- Rear handle of a mobile robot; one person lifts with up to 300 N, perhaps with a single hand in the middle.
- It stands on a flat deck. Datum: deck's top face, middle of the handle; x across.
- M6 screws come up through the deck at x ±195, y ±23. One person drives them from below and cannot hold nuts on top at the same time.
- A laser beam sweeps level at 96 mm above the deck and must pass over the handle with at least 15 mm to spare.
- A gloved hand needs 70 mm underneath.
- Triangular stiffeners of 3 mm steel will be welded between legs and feet, so the material has to weld to them.
- Used outdoors in the wet. Yearly need: 200.

Hand and beam leave a narrow band for the grip: above 70 mm and below 81 mm. I put the top at 80 mm, which leaves 77 mm beneath it.

A strip of S355, 80 × 3 mm, is cut by laser and bent six times. A single hand at mid-span, with the ends taken as free to turn, gives 300 × 443 / 4 = 33 N m and 277 MPa. At 2 mm it would be over 600 MPa, far past yield.

The feet turn inward, so nothing sticks out beyond the legs at x ±223. Each is 49 mm long and has two pressed-in M6 nuts, which lets the screws be driven from below alone.

The upper corners are each two 45° bends with an 8 mm inside radius, easier on the hand than one sharp bend.

S355 welds to the stiffeners but rusts in the wet, so the handle is painted all over once they are on, with the nuts' threads kept free of paint.

The model, in build123d:

```python
"""Rear bridge, the robot's rear handle. Its origin is the middle of the grip's top face, 80 mm above the deck, with z up.
DECK_Z, REAR_BRIDGE_Y and REAR_BRIDGE_Z are places on the robot, with heights from the ground."""

import math
from build123d import *

SIDES = (1, -1)


def sin(degrees):
    return math.sin(math.radians(degrees))


def tan(degrees):
    return math.tan(math.radians(degrees))


SHEET = 2
STRIP = 3
CLINCH = {4: (5.4, 7.9, 2), 5: (6.4, 8.7, 2), 6: (8.7, 11, 4)}  # self-clinching nuts: hole, body, height
DECK_Z = 350
REAR_BRIDGE_Y, REAR_BRIDGE_Z, REAR_BRIDGE_X, REAR_BRIDGE_W = 280, 430, 223, 80
SHOULDER, SHOULDER_R, FOOT_L, FOOT_BOLT_X, BOLT_Y = 21, 8, 49, 195, 23


def pair(x, y):
    return [(side * x, y) for side in SIDES]


def four(x, y):
    return pair(x, y) + pair(x, -y)


def moved(points, by):
    return [(x + by[0], y + by[1]) for x, y in points]


FOOT_SCREWS = moved(four(FOOT_BOLT_X, BOLT_Y), (0, REAR_BRIDGE_Y))


def setback(angle, t=SHEET, r=None):
    """From the corner of two outer faces to where the bend begins."""
    return ((r or t) + t) * tan(angle / 2)


def fold(face, a, b, angle, t=SHEET, r=None):
    """Adds a bend along the edge a to b, which runs clockwise round a facet; the metal lies under the facet's plane, and a positive angle bends it down.
    Gives the plane of the next facet: x along the edge from its middle, y away from the bend."""
    start, end, up = face.from_local_coords(a), face.from_local_coords(b), face.z_dir
    along, r = (end - start).normalized(), r or t
    axis = Axis(start - up * (r + t), -along) if angle > 0 else Axis(start + up * r, along)
    revolve(Face(Wire.make_polygon([start, end, end - up * t, start - up * t])), axis, abs(angle))
    middle = axis.position + ((start + end) / 2 - axis.position).rotate(Axis((0, 0, 0), axis.direction), abs(angle))
    return Plane(middle, along, up.rotate(Axis((0, 0, 0), axis.direction), abs(angle)))


def flange(face, width, length, t=SHEET, corner=0):
    """Adds a rectangular facet that starts at a bend."""
    with BuildSketch(face) as flat:
        Rectangle(width, length, align=(Align.CENTER, Align.MIN))
        if corner:
            fillet(flat.vertices().group_by(Axis.Y)[-1], corner)
    extrude(flat.sketch, amount=t, dir=-face.z_dir)


def onward(face, width, length, angle, t=SHEET, r=None):
    """A rectangular facet and the bend at its far edge."""
    flange(face, width, length, t)
    return fold(face, (-width / 2, length), (width / 2, length), angle, t, r)


def spots(face, points, origin=(0, 0, 0)):
    """Where points of the robot lie on a facet of a piece that stands at origin."""
    return [tuple(face.to_local_coords(Vector(p) - Vector(origin)))[:2] for p in points]


def pierce(face, places, d, t=SHEET):
    """Round holes through one facet."""
    with BuildSketch(face) as holes:
        with Locations(*places):
            Circle(d / 2)
    extrude(holes.sketch, amount=t, dir=-face.z_dir, mode=Mode.SUBTRACT)


def shoulder(side, x, width, t):
    """Bends one end of a bridge down over its chamfered shoulder; gives the plane of the leg."""
    back = setback(45, t, SHOULDER_R)
    edge = side * (x - SHOULDER - back)
    chamfered = fold(Plane.XY, (edge, side * width / 2), (edge, -side * width / 2), 45, t, SHOULDER_R)
    return onward(chamfered, width, SHOULDER / sin(45) - 2 * back, 45, t, SHOULDER_R)


at, back, bent = (0, REAR_BRIDGE_Y, REAR_BRIDGE_Z), setback(90, STRIP), SHOULDER + setback(45, STRIP, SHOULDER_R)
with BuildPart() as bridge:
    with BuildSketch():
        Rectangle(2 * (REAR_BRIDGE_X - bent), REAR_BRIDGE_W)
    extrude(amount=-STRIP)
    for side in SIDES:
        leg = shoulder(side, REAR_BRIDGE_X, REAR_BRIDGE_W, STRIP)
        foot = onward(leg, REAR_BRIDGE_W, REAR_BRIDGE_Z - DECK_Z - bent - back, 90, STRIP)
        flange(foot, REAR_BRIDGE_W, FOOT_L - back, STRIP, corner=3)
        pierce(foot, spots(foot, [(x, y, 0) for x, y in FOOT_SCREWS if x * side > 0], at), CLINCH[6][0], STRIP)

result = bridge.part
```
